- Upper link of a sprung wheel on a small helicopter, one on each side; with the wishbone below it, it sets the wheel's lean.
- From the pivot on the body, the pivot on the wheel's upright lies 40.1 mm outboard and 6.3 mm lower at rest.
- Both pivots run fore and aft: shoulder screws 3 mm across, with a shoulder 4.2 mm long.
- The wheel's shock crosses in front of the link, 23 mm outboard of the body's pivot; its spring, 9 mm across, stands 3 mm ahead of the faces that the link's eyes lie against.
- Push or pull up to 25 N when a wheel lands skidding sideways.
- Grit and grass cuttings; no oiling.
- Two a year.

The pivots are √(40.1² + 6.3²) = 40.6 mm apart, and that is the link's length. The push decides the section. A pinned nylon bar 2.8 mm wide and 2.4 thick buckles at π² × 1,700 × 3.2/40.6² = 33 N, just enough over 25. At 2.0 mm thick it would fall to 19 N. The shock sets the upper limit: the bar lies flush with the rear of the eyes, and at 2.4 mm it passes the spring with about 0.5 mm to spare. A bar as thick as the eyes would strike it.

The eyes are 5.4 mm across and 4 mm thick, so the screw's shoulder clamps up and leaves 0.2 mm for the link to swing. The holes are 3.2 mm, loose enough on a 3 mm shoulder that grit does not jam them. Printed PA12 runs dry on steel and does not rust, and for two pieces it needs no tool.

The part in build123d (millimetres):

```python
"""Camber link, about its pivot on the body: x runs to the wheel's pivot, z forward, so the flat side faces the rear."""

import math
from build123d import *

X, Y, Z = Vector(1, 0, 0), Vector(0, 1, 0), Vector(0, 0, 1)
SHOULDER_D = 3
EYE_W = 4
AXLE_X, WHEEL_AT, CAMBER = 55, (84, -63), 12
UPRIGHT_IN = -10
UPRIGHT_REACH = 10
CAMBER_LINK_AT = (32, -49)


def seat(origin, z_dir=Z, x_dir=None):
    z_dir = Vector(z_dir).normalized()
    x_dir = Vector(x_dir) if x_dir is not None else Y if abs(z_dir.X) > 0.9 else X
    return Location(Plane(Vector(origin), x_dir - z_dir * x_dir.dot(z_dir), z_dir))


def point(place, p=(0, 0, 0)):
    return (place * Pos(Vector(p))).position


def block(xs, ys, zs, mode=Mode.ADD):
    add(Solid.make_box(*(abs(b - a) for a, b in (xs, ys, zs)), Plane((min(xs), min(ys), min(zs)))), mode=mode)


def both(half):
    return -half, half


def wheel_seat(s):
    """The middle of a wheel: z outward along its axle, x forward."""
    return seat((AXLE_X, s * WHEEL_AT[0], WHEEL_AT[1]), (0, s * math.cos(math.radians(CAMBER)), math.sin(math.radians(CAMBER))), X)


def upright_pin(s, up):
    return point(wheel_seat(s), (0, -s * up * UPRIGHT_REACH, UPRIGHT_IN))


LOWER_PIN, UPPER_PIN = (tuple(upright_pin(1, up))[1:] for up in (-1, 1))
CAMBER_LINK_L = math.dist(CAMBER_LINK_AT, UPPER_PIN)

with BuildPart() as part:
    block((0, CAMBER_LINK_L), both(1.4), (0, 2.4))
    with Locations((0, 0), (CAMBER_LINK_L, 0)):
        Cylinder(2.7, EYE_W, align=(Align.CENTER, Align.CENTER, Align.MIN))
        Cylinder(SHOULDER_D / 2 + 0.1, 3 * EYE_W, mode=Mode.SUBTRACT)

result = part.part
```
